Two people lift a robot by a recess in each side of its base. This is the recess on the right. Datum: the outer face of a steel-nutted bracket inside the base; distances outward from it, in mm.

- Load: 260 N upward from four fingers, 19.5 out from the datum.
- The bracket is upright and 90 long, with three M4 nuts in a row, 34 apart.
- Shell: 3 mm thick and gently curved. Midway along the opening, its outside lies about 47 out at the lower edge and 36 at the upper; at the end towards the robot's front 53 and 39, at the rear end 36 and 31.
- Opening in the shell: 130 long, 25 high, corners of 7 mm radius, centred on the nuts' row lengthwise. The nuts lie 9 above its lower edge.
- It is glued behind the shell and comes off with it; screws are driven from outside.
- No sharp edge for the fingers.
- 300 a year.

Fingers push the recess's roof up, and that force must reach the bracket, not hang on the thin shell. So the part is a closed cup whose back wall lies on the bracket and takes three M4 screws through cored holes.

It is moulded in ABS, 2.5 mm thick. The shape is a deep pocket with a curved flange, which a mould gives in one shot, and ABS glues well to an ABS shell. The walls have 1 degree of draft.

As a plain shelf, the roof would see 260 x 17 / (116 x 2.5² / 6) = 37 MPa, close to what ABS bears. The cup's ends and the flange must therefore share the load, which a load test has to confirm. The flange is 9 mm wide and 2 mm thick and follows the shell's inside.

The pocket's back edge is rounded by 3 mm, and the corner between cup and flange by 1 mm.

The pocket's mouth is rounded by 0.5 mm all round. Left sharp, it would miss the brief: through the draft, its upper edge stands about 0.4 mm below the shell's opening, right across the loaded fingers.

The model, in build123d:

```python
"""Right hand hold, in the robot's coordinates.

The origin lies on the floor between the drive wheels, z is up, the front is at -y, and outward is -x.
The brief's datum, the bracket's outer face, is x = -185.5. The part is drawn for the left side, then mirrored.
"""

import math
from functools import cache
from build123d import *

WALL = 3  # formed and hot-bent ABS
CLEAR = {2: 2.4, 3: 3.4, 4: 4.5, 5: 5.5, 6: 6.6, 8: 9}  # ISO 273 medium clearance holes
SIDES = (1, -1)  # left, right
BASE_END = 256
BASE_HALF = 222  # across the corners
BASE_BOW = 243  # across the middle
BASE_R = 85
SEAM_DRAFT = 1.6  # the halves meet in a slight crease
SHELL_LOW = 52
SHELL_TOP = 272
SHOULDER = [(222, 0, 0), (232, 0.04, 0.25), (242, 0.2, 0.5), (252, 0.47, 0.65), (262, 0.76, 0.62), (SHELL_TOP, 1, 0.55)]  # height, share of the way in, slope
NECK_HALF, NECK_BOW = 213, 219.5  # at the shoulder's top
NECK_END = {-1: 254, 1: 252}
NECK_R = {-1: 76, 1: 66}
DISH_Z = 180
DISH_D = 58
DISH_FLOOR_D = 40
DISH_DEEP = 8
GRIP_Y, GRIP_Z = (48, 178), (235, 260)  # hand hold in each shoulder
GRIP_BACK, GRIP_WALL, GRIP_FLANGE = 188, 2.5, 9
GRIP_SCREWS = [(sum(GRIP_Y) / 2 + shift, 244) for shift in (-34, 0, 34)]  # y, z in the pocket's back wall
UP = (Align.CENTER, Align.CENTER, Align.MIN)


def tan(degrees):
    return math.tan(math.radians(degrees))


def facing(point, way):
    """A place whose z points along way."""
    return Location(Plane(point, z_dir=way))


def rounded(corners):
    """An outline from (x, y, radius) corners."""
    with BuildSketch() as outline:
        with BuildLine():
            Polyline(*[corner[:2] for corner in corners], close=True)
        make_face()
        for x, y, radius in corners:
            if radius:
                fillet(outline.vertices().sort_by_distance((x, y, 0))[0], radius)
    face = outline.sketch.face()
    return face if face.normal_at().Z > 0 else -face


def base_plan(end, share=0, inset=0, slope=0, past=0):
    """Front or rear half of the base's outline, a share of the way in to the shoulder's top; past runs it on beyond the seam."""
    def blend(low, high):
        return low + (high - low) * share - inset

    half, length, r = blend(BASE_HALF, NECK_HALF), blend(BASE_END, NECK_END[end]), blend(BASE_R, NECK_R[end])
    bow = blend(BASE_BOW, NECK_BOW) - inset * (math.hypot(1, slope) - 1)
    seam = math.radians(SEAM_DRAFT)
    cx, cy = half - r, length - r
    flank = ((bow - cx) ** 2 + cy**2 - r**2) / (2 * ((bow - cx) * math.cos(seam) - cy * math.sin(seam) - r))
    start, meet = math.asin(math.sin(seam) - past / flank), math.asin((cy + flank * math.sin(seam)) / (flank - r))
    side_arc = [(bow + flank * (math.cos(a) - math.cos(seam)), flank * (math.sin(a) - math.sin(seam))) for a in (start, (start + meet) / 2, meet)]
    corner_arc = [(cx + r * math.cos(a), cy + r * math.sin(a)) for a in (meet, meet / 2 + math.pi / 4, math.pi / 2)]
    with BuildSketch() as plan:
        with BuildLine():
            for side in SIDES:
                for arc in (side_arc, corner_arc):
                    ThreePointArc(*[(side * x, end * y) for x, y in arc])
            for x, y in (side_arc[0], corner_arc[-1]):
                Line((x, end * y), (-x, end * y))
        make_face()
    return plan.sketch.face()


def base_wall(end, inset, low=SHELL_LOW, past=0):
    """The upright part of a half base, below its shoulder."""
    return Solid.extrude(Plane.XY.offset(low) * base_plan(end, inset=inset, past=past), (0, 0, SHOULDER[0][0] - low))


@cache
def base_body(end, inset=0, low=SHELL_LOW, past=0):
    """A half base as a solid, inset from its skin."""
    wall = base_wall(end, inset, low, past)
    with BuildPart() as body:
        add(wall)
        loft([Plane.XY.offset(z) * base_plan(end, share, inset, slope, past) for z, share, slope in SHOULDER])
        if end < 0:
            grow = inset * tan(21)
            with Locations(facing((0, inset - BASE_END, DISH_Z), (0, 1, 0))):
                Cone(DISH_D / 2 + grow, DISH_FLOOR_D / 2 + grow, DISH_DEEP, align=UP, mode=Mode.SUBTRACT)
    return body.part


def grip_outline(grow=0):
    (y0, y1), (z0, z1) = GRIP_Y, GRIP_Z
    return rounded([(y + i * grow, z + j * grow, 7 + grow) for y, z, i, j in ((y0, z0, -1, -1), (y1, z0, 1, -1), (y1, z1, 1, 1), (y0, z1, -1, 1))])


def grip_cup(wall=0):
    """The hand hold's pocket as a solid, drafted along x, and grown by a wall."""
    taper = (BASE_BOW - GRIP_BACK) * tan(1)
    with BuildPart() as cup:
        loft([Plane.YZ.offset(GRIP_BACK - wall) * grip_outline(wall - taper), Plane.YZ.offset(BASE_BOW) * grip_outline(wall)])
        fillet(cup.edges().group_by(Axis.X)[0], 3 + wall)
    return cup.part


def grip_pins():
    """The cored screw holes in the pocket's back wall, as solids."""
    return [Solid.make_cone(CLEAR[4] / 2, CLEAR[4] / 2 + 0.05, GRIP_WALL, Plane((GRIP_BACK - GRIP_WALL, y, z), z_dir=(1, 0, 0))) for y, z in GRIP_SCREWS]


@cache
def make_left_hand_hold():
    inside, behind, cup, pocket = base_body(1, WALL), base_body(1, WALL + 2), grip_cup(GRIP_WALL), grip_cup()
    with BuildPart() as hold:
        extrude(Plane.YZ.offset(GRIP_BACK) * grip_outline(GRIP_FLANGE), BASE_BOW - GRIP_BACK - 1)  # flange, glued behind the shell
        add(behind, mode=Mode.SUBTRACT)
        add(cup)
        add(pocket, mode=Mode.SUBTRACT)
        add(grip_pins(), mode=Mode.SUBTRACT)
        add(inside, mode=Mode.INTERSECT)
        fillet([e for e in hold.edges() if all(body.shell().distance_to(e @ 0.5) < 0.01 for body in (cup, behind))], 1)
        fillet([e for e in hold.edges() if all(body.shell().distance_to(e @ 0.5) < 0.01 for body in (pocket, inside))], 0.5)  # the mouth, which the fingers cross
    return hold.part


result = mirror(make_left_hand_hold(), Plane.YZ)
```
